- Closes the underside of a 315 g quadcopter and clamps its four arms up against the floor.
- From the craft's centre (x sideways, y along): M2.5 screws at (±16.5, ±36) and (±5, ±28); 2 mm dowels standing out of the floor at (±11, ±32), which also locate the arms.
- The arms are 2.5 mm thick and lie wholly at |y| > 20 near the centre line.
- M3 screw heads, 5.7 mm across, hang below the floor at (±15.25, ±15.25). A key must reach them from below.
- The floor has a 14 x 24 mm cooling opening in its middle.
- Flight load: each arm's inner end presses down with about 8 N at its inner screw. Landing at 10 g with a 45 g payload: about 35 N in all, on grass or stones.
- 1,000 a year.

This plate is a clamp at both ends with little to do between them, and its shape follows that. Each end is 41 mm wide and covers the screws and dowels of two arms. Between them it narrows to a 22 mm waist. The M3 heads start 12.4 mm from the centre line and the waist ends at 11 mm, so a key reaches them with the plate on.

I rout it from 2 mm phenolic laminate; it is a flat outline with holes, and a cutting file is enough at 1,000 a year. It is 81 mm long, which leaves 4.5 mm from the outer screws' centres to the ends. Corners are rounded to 4 mm.

The dowel holes are 2.1 mm, free on the 2 mm dowels, so the plate lifts off for an arm change. The screw holes are 2.7 mm. The 14 x 24 mm opening matches the floor's. It leaves only 4 mm of material on each side at the waist, which just ties the two ends together.

The model, in FreeCAD:

```python
"""Belly plate."""

import FreeCAD as App
import Part
from FreeCAD import Vector

SIDES = (1, -1)
BELLY_T = 2
CORNER_R = 4
POST_X, POST_Y = 16.5, 36
BOLT_X, BOLT_Y = 5, 28  # inner arm bolts
DOWEL_X = 11
DOWEL_Y = 32
DOWEL_FREE = 2.1
FRAME_HOLE = 2.7
VENT = (14, 24, 3)  # cooling window under the boards: width, length, corner
BELLY_W, BELLY_WAIST, BELLY_LEN = 41, 22, 81
BELLY_WAIST_Y, BELLY_WING_Y = 20, 31
POSTS = [(x * POST_X, y * POST_Y) for y in (-1, 1) for x in SIDES]
BOLTS = [(x * BOLT_X, y * BOLT_Y) for y in (-1, 1) for x in SIDES]
DOWELS = [(x * DOWEL_X, y * DOWEL_Y) for y in (-1, 1) for x in SIDES]


def holes(points, d):
    return [Part.makeCylinder(d / 2, BELLY_T, Vector(x, y, 0)) for x, y in points]


def round_corners(shape, radius):
    upright = [e for e in shape.Edges if e.BoundBox.ZLength > BELLY_T / 2]
    return shape.makeFillet(radius, upright)


half = [(BELLY_W / 2, -BELLY_LEN / 2), (BELLY_W / 2, -BELLY_WING_Y), (BELLY_WAIST / 2, -BELLY_WAIST_Y),
        (BELLY_WAIST / 2, BELLY_WAIST_Y), (BELLY_W / 2, BELLY_WING_Y), (BELLY_W / 2, BELLY_LEN / 2)]
outline = [Vector(x, y, 0) for x, y in half + [(-x, -y) for x, y in half]]
belly = Part.Face(Part.makePolygon(outline + outline[:1])).extrude(Vector(0, 0, BELLY_T))
belly = round_corners(belly, CORNER_R)

width, length, corner = VENT
vent = Part.makeBox(width, length, BELLY_T, Vector(-width / 2, -length / 2, 0))
belly = belly.cut(round_corners(vent, corner))
belly = belly.cut(holes(POSTS + BOLTS, FRAME_HOLE) + holes(DOWELS, DOWEL_FREE))

result = belly
Part.show(result)
```
